Front member of a small UAV tailplane: it gives the two skins something to land on and takes the knocks.
- Datum: the foremost line of the tailplane; y aft, z up from the chord plane.
- It fills the 674 mm between two end ribs with square faces.
- Nine inner ribs butt against its back at y = 6.0.
- The upper and lower skins are 0.4 mm thick and arrive at 30° to the chord plane. Their outer faces pass through y = 5.8, z = ±5.1, and must run on into the nose without a step.
- Airflow up to 200 km/h; contact with grass and hands.
- 25 a year.

The section is constant and the ends are square, so this is a spruce moulding sawn to 674 mm. Wood takes knocks better than a skin bent round the front would, and it glues well to plywood.

The nose has a 3 mm radius that turns until it meets the skins' 30° line. There a rebate steps in by 0.4 mm, the thickness of a skin, and a 5 mm slope carries on to the back. Each skin lies in its rebate with its front edge butted against the wood, so the surface is flush and the wind finds no edge to lift.

The back is a plain flat face, 9.5 mm high, for the ribs. Top and bottom are alike, so it cannot be fitted upside down.

The part in CadQuery (millimetres):

```python
"""Tail leading edge."""

import math
import cadquery as cq

BOOM_X = 349
SKIN = 0.4
RAMP = 5
ARC_SLOPES = (90, 30, 15, 0)
TAIL_RIB_W = 24
TAIL_ARCS = (3, 16, 75)
TAIL_CORE_HALF = BOOM_X - TAIL_RIB_W / 2


def sin(degrees):
    return math.sin(math.radians(degrees))


def cos(degrees):
    return math.cos(math.radians(degrees))


# A moulding: the nose, and a rebate on each side for a skin.
r, slope = TAIL_ARCS[0], ARC_SLOPES[1]
nose_y, nose_z = r - r * sin(slope), r * cos(slope)
step_y, step_z = nose_y + SKIN * sin(slope), nose_z - SKIN * cos(slope)
back_y, back_z = step_y + RAMP * cos(slope), step_z + RAMP * sin(slope)

result = (
    cq.Workplane("YZ")
    .workplane(offset=-TAIL_CORE_HALF)
    .moveTo(nose_y, -nose_z)
    .threePointArc((0, 0), (nose_y, nose_z))
    .lineTo(step_y, step_z)
    .lineTo(back_y, back_z)
    .lineTo(back_y, -back_z)
    .lineTo(step_y, -step_z)
    .close()
    .extrude(2 * TAIL_CORE_HALF)
)
```
